The free ends of a rotor's magnets need holding at their correct spacing, and this part does that at the open end of the can. Heights are from the motor's mounting face.

- Can: Ø32 bore before a 0.02 mm coat, mouth at 9.2 mm with a 0.3 mm chamfer.
- Magnets: fourteen, evenly spaced, 5.2 mm wide, between Ø28.8 and Ø32, starting at 13 mm. Their far ends are already held at the right spacing, and their glue is still wet when this part goes in.
- The fixed stator inside is Ø28. The fixed base ends at 8.8 mm.
- It must not short the magnets' field.
- The rotor is balanced here with putty, which must stay put at 6,960 rpm.
- Salt water.
- 2,000 a year.

Steel here would bridge neighbouring poles, so the ring is aluminium, turned from tube, milled, tumbled and anodised all over.

It is Ø31.9 outside, which leaves room for coat and glue, and Ø28.8 inside, 0.4 mm clear of the stator. It starts at 9.5 mm, just inside the can's chamfer, so the can's edge and not the ring comes closest to the base.

Fourteen pockets, 5.3 mm wide and 1.5 mm deep, leave fingers between the magnets. Their mouths open by 0.4 mm a side, so pushing the ring in draws the magnets true while the glue is wet. The pocket floors stop 0.1 mm short of the magnets, so the ring doesn't push them along the can.

A groove 1.6 mm wide and 0.7 mm deep in the bore takes the putty, which the spin presses outward into it. Behind the groove 0.85 mm of wall remains, backed by the can.

The model, in build123d:

```python
"""Magnet ring."""

from build123d import *

BASE_L = 8.8
RUN_GAP = 0.4
CAN_Z = BASE_L + RUN_GAP
LEAD_IN = 0.3
CORE_Z = 13
POLES = 14
CAN_BORE = 32
MAGNET_W = 5.2
MAGNET_BORE = 28.8  # 0.65 from the stator's steel, which lies 0.25 under its surface
MAGNET_Z = CORE_Z
MAGNET_PLAY = 0.1
FINGER_L = 1.5
FINGER_LEAD_IN = 0.4
RING_Z = CAN_Z + LEAD_IN
RING_TOP = MAGNET_Z - MAGNET_PLAY + FINGER_L
RING_D = CAN_BORE - 0.1  # room for the coats and the glue
TRIM_W, TRIM_DEPTH, TRIM_OFF = 1.6, 0.7, 1.2  # the groove for balancing putty: width, depth, distance from the magnets
RING_TRIM_Z = MAGNET_Z - TRIM_OFF - TRIM_W


def half_section(*points):
    """Sketch of (radius, z) points, to be revolved about the axis."""
    with BuildSketch(Plane.XZ) as section:
        with BuildLine():
            Polyline(*points, close=True)
        make_face()
    return section.sketch


def magnet_pockets(tips, way):
    """The gaps between the locating fingers, whose tips lie at z = tips and point along way (1 or -1)."""
    half, floor, throat = (MAGNET_W + MAGNET_PLAY) / 2, tips - way * FINGER_L, tips - way * FINGER_LEAD_IN
    flank = [(half, floor), (half, throat), (half + FINGER_LEAD_IN, tips)]
    with BuildPart() as pocket:
        with BuildSketch(Plane.YZ.offset((CAN_BORE + MAGNET_BORE) / 4)):
            with BuildLine():
                Polyline(*flank, *((-y, z) for y, z in reversed(flank)), close=True)
            make_face()
        extrude(amount=(CAN_BORE - MAGNET_BORE) / 2, both=True)
    return [Rot(0, 0, k * 360 / POLES) * pocket.part for k in range(POLES)]


def trim_groove(z):
    """Half section of a groove for balancing putty in the rotor's bore, from z upward."""
    bore = MAGNET_BORE / 2
    return half_section((bore, z), (bore + TRIM_DEPTH, z), (bore + TRIM_DEPTH, z + TRIM_W), (bore, z + TRIM_W))


r, top = RING_D / 2, RING_TOP
with BuildPart() as ring:
    revolve(half_section((MAGNET_BORE / 2 + LEAD_IN, RING_Z), (r, RING_Z), (r, top - LEAD_IN), (r - LEAD_IN, top),
                         (MAGNET_BORE / 2, top), (MAGNET_BORE / 2, RING_Z + LEAD_IN)), Axis.Z)
    revolve(trim_groove(RING_TRIM_Z), Axis.Z, mode=Mode.SUBTRACT)
    add(magnet_pockets(top, 1), mode=Mode.SUBTRACT)

result = ring.part
```
